The dust bin of a floor robot sits over a suction duct and is lifted out at every emptying. Something must close the joint between them.

- Duct mouth: 52 x 7.5 mm, straight behind and arched by 1.8 mm in front, with a flat rim 1.6 mm wide.
- Bin: a flat underside with a matching opening of 52.2 x 7.7 mm, 2 mm above the rim when seated. The robot's lid, which snaps shut over the bin, keeps it down.
- It stays on the bin, and must seal again each time the bin is set down by hand, up to 1 mm off centre.
- Air at about 200 Pa below room pressure, with dust, hair and fine sand.
- It must not narrow the passage noticeably.
- Needed: 200,000 a year.

The gap is 2 mm, and only the bin's small weight and the robot's snap-on lid press on the joint, so the seal must be soft. I cut a ring from 3 mm foam sheet; seated, it is squeezed by a third. Solid rubber would need far more force for the same squeeze.

The ring follows the duct's outline and reaches 2.9 mm outside the mouth. The duct's rim is 1.6 mm wide, so 1.3 mm of foam overhangs it all round. With the bin 1 mm off, the foam still covers the whole rim on one side; on the other the hole's edge lies 0.8 mm out on the rim, and the remaining 0.8 mm seals. The hole is only 0.2 mm inside the mouth on every side, 51.6 x 7.1 mm, so the air keeps over nine tenths of its section.

With one thickness and no undercuts, a steel-rule die cuts it in one stroke from self-adhesive sheet. The adhesive face goes on the bin's flat underside.

CAD program (build123d, mm):

```python
"""Inlet seal, not squeezed.

x and y run from the robot's middle, +y forward; z = 0 is the face that meets the duct, and the adhesive face is at z = 3.
"""

from functools import cache
from build123d import *

DRAFT = 1
SLOT_Y = 55
THROAT = 52, SLOT_Y - 4.3, 7.5, 1.8  # the duct's mouth: length, rear edge, width, rise of the arched front
FOAM = 3


def drafted(sketch, z0, z1, draft=DRAFT):
    """A prism that has the sketch's outline at z0 and narrows toward z1."""
    prisms = [Solid.extrude(f.translate((0, 0, z0)), (0, 0, z1 - z0)) for f in sketch.faces()]
    base = Plane((0, 0, z0), z_dir=(0, 0, z1 - z0))
    return [p.draft(p.faces().group_by(Axis.Z)[1], base, draft) if draft else p for p in prisms]


def pad(sketch, z0, z1, draft=DRAFT, mode=Mode.ADD):
    add(drafted(sketch, z0, z1, draft), mode=mode)


def pocket(sketch, z0, z1, draft=DRAFT):
    pad(sketch, z0, z1, draft, Mode.SUBTRACT)


def slot_plan(size, grow=0):
    """The outline of the duct's mouth, moved out by grow: straight behind, arched in front."""
    length, rear, width, rise = size
    x, y0, y1 = length / 2 + grow, rear - grow, rear + width + grow
    with BuildSketch() as plan:
        with BuildLine():
            Polyline((-x, y1 - rise), (-x, y0), (x, y0), (x, y1 - rise))
            ThreePointArc((x, y1 - rise), (0, y1), (-x, y1 - rise))
        make_face()
        fillet(plan.vertices(), 2 + grow)
    return plan.sketch


@cache
def make_inlet_seal():
    with BuildPart() as seal:
        pad(slot_plan(THROAT, 2.9), 0, FOAM, 0)
        pocket(slot_plan(THROAT, -0.2), 0, FOAM, 0)
    return seal.part


result = make_inlet_seal()
```
